This part hangs one gearmotor, and the wheel on its shaft, under a robot's deck. Take the axle as datum, at the gearmotor's mounting face; "outboard" is towards the wheel.

The gearmotor is 25 mm across and lies inboard. Its face has a boss 7 mm across and 2.5 high, and two M3 threads 17 mm apart on a level line through the axle. The deck's underside is 26.5 mm above the axle. Its four M3 screws stand 30 mm apart along the robot and 24 across it, centred 21.1 mm inboard.

The wheel's inner face is 5.9 mm outboard. The floor is 32.5 mm below the axle, and 10 mm above it must stay free.

The wheel pushes up with 20 N, 21 mm outboard, and sideways with 10 N at the floor. Stall torque is 0.93 N·m. The axle must stay level within half a degree. The same part should fit left and right. Dry rooms; 8,000 a year.

Two flat faces at right angles call for one bent strip, and 8,000 a year pays for a progressive die. The part is symmetrical fore and aft of the axle, so one die serves both sides.

Stiffness picks the metal. In 1.9 mm steel, 39 mm wide, the upright leans about 0.3° under both loads; aluminium would lean about 0.8° and miss the limit. The weakest section is the row of holes at the axle, where 18.5 mm of metal remains: about 730 N·mm gives 66 MPa, under half the yield of DC01.

The lower end is a half circle of 19.5 mm radius round the axle, which leaves 13 mm to the floor. A 7.3 mm hole centres the gearmotor's boss, and 3.4 mm holes pass the screws. The bend is 2 mm inside. Six further 3.2 mm holes lie on a 31 mm circle. Black paint keeps off rust.

CAD program (CadQuery, mm):

```python
"""Bracket. The gearbox's face lies on z = 0, and y points up to the deck."""

import cadquery as cq

SHEET = 1.9  # deck and brackets, the stock gauge for 2 mm
M3_CLEAR = 3.4
SPACER_HOLE = 3.2
BOLTS_Y = 70  # middle of the bracket's four screws, measured across the robot from its centre line
BOLTS_ALONG, BOLTS_ACROSS = 30, 24
BRACKET_W = 39
BRACKET_FLANGE = 41
BRACKET_DROP = 26.5  # from the deck's underside to the axle
BRACKET_Y = 93  # the upright's outer face, from the same centre line
BEND_R = 2
BRACKET_CORNER_R = 2
BOSS_HOLE = 7.3
SPARE_CIRCLE, SPARE_HOLES = 31, 6
FACE_HOLES = 17
FACE_Y = BRACKET_Y - SHEET
FACE_HOLES_AT = (FACE_HOLES / 2, 0), (-FACE_HOLES / 2, 0)

flange_end = SHEET - BRACKET_FLANGE
bracket = (
    cq.Workplane("YZ")
    .polyline([(0, 0), (BRACKET_DROP - SHEET, 0), (BRACKET_DROP - SHEET, flange_end), (BRACKET_DROP, flange_end),
               (BRACKET_DROP, SHEET), (0, SHEET)])
    .close()
    .extrude(BRACKET_W / 2, both=True)
    .edges(cq.selectors.NearestToPointSelector((0, BRACKET_DROP - SHEET, 0)))
    .fillet(BEND_R)
    .edges(cq.selectors.NearestToPointSelector((0, BRACKET_DROP, SHEET)))
    .fillet(BEND_R + SHEET)
    .edges("|Y and <Z")
    .fillet(BRACKET_CORNER_R)
    .union(cq.Workplane("XY").circle(BRACKET_W / 2).extrude(SHEET))
)
bracket = (
    bracket.copyWorkplane(cq.Workplane("XY", origin=(0, 0, SHEET)))
    .pushPoints([(0, 0)])
    .hole(BOSS_HOLE)
    .pushPoints(FACE_HOLES_AT)
    .hole(M3_CLEAR)
    .polarArray(SPARE_CIRCLE / 2, 0, 360, SPARE_HOLES)
    .hole(SPACER_HOLE)
)
bracket = (
    bracket.copyWorkplane(cq.Workplane("ZX", origin=(0, BRACKET_DROP, BOLTS_Y - FACE_Y)))
    .rarray(BOLTS_ACROSS, BOLTS_ALONG, 2, 2)
    .hole(M3_CLEAR, SHEET)
)

result = bracket
```
